Two aluminium plates in a small drone must be held with their inner faces exactly 42 mm apart at eight points. At each point M3 screws or studs come through both plates and reach 5.7 to 6.7 mm into the part between them. At four points the lower stud also carries the battery stack, and in a hard landing it pushes up with an estimated 400 N per point. At two of the others, a cable terminal's flat face lies 3 mm from the screw axis. The craft works in damp tunnels and every gram counts. The yearly need is 160.

Only the length is given; the diameter follows from the M3 thread and the terminal. A 5 mm round bar leaves 1 mm of wall round the thread and 0.5 mm of air to the terminal's face.

I turn it from 6061-T6, faced to 42 mm, and anodise it against the damp with the threads masked. Both ends are alike, so it can't be fitted upside down. The thread is 8 mm deep, enough for the longest screw at 6.7 mm, and the core holes run to 18 mm and leave the middle solid.

The smallest loaded face is the end inside its chamfer, where it bears round the plate's 3.4 mm hole, a ring from 3.4 to 4.2 mm across: 400 N/4.8 mm² = 84 MPa. The screw's clamp force bears on the same ring. At the 1.2 N m or so that is usual for M3 in steel it would be 1.2/(0.2 × 0.003) = 2000 N, or 417 MPa, and crush the face, as the alloy yields at about 270 MPa. So the screws and studs are tightened to only 0.3 N m and held by thread lock: that clamps with 500 N, and with the landing the ring bears at most 900 N/4.8 mm² = 188 MPa.

The part in build123d (millimetres):

```python
"""Band post."""

import math
from build123d import *

M3 = 3
M3_CORE = 2.5
MID = 186  # height in the craft, midway between the plates' outer faces; it cancels out of the length
BAND_H = 45
MAIN_T = 2
GUARD_T = 1
BAND_TOP, BAND_LOW = MID + BAND_H / 2, MID - BAND_H / 2
MAIN_Z, DUCT_Z = BAND_TOP - MAIN_T, BAND_LOW + GUARD_T
DUCT_H = MAIN_Z - DUCT_Z
POST_D = 5
THREAD_DEPTH = 8
DRILL_DEPTH = 18
section = Circle(POST_D / 2)
length = DUCT_H

reach, point = max(section.bounding_box().size) / 2, M3_CORE / 2 / math.tan(math.radians(59))
with BuildPart() as bar:
    with BuildSketch(Plane.XZ):
        Polygon((0, DRILL_DEPTH + point), (M3_CORE / 2, DRILL_DEPTH), (M3_CORE / 2, THREAD_DEPTH), (M3 / 2, THREAD_DEPTH), (M3 / 2, 0),
                (reach - 0.4, 0), (reach + 0.1, 0.5), (reach + 0.1, length / 2), (0, length / 2), align=None)
    revolve(axis=Axis.Z)
    mirror(about=Plane.XY.offset(length / 2))
    extrude(section, amount=length, mode=Mode.INTERSECT)

result = bar.part
```
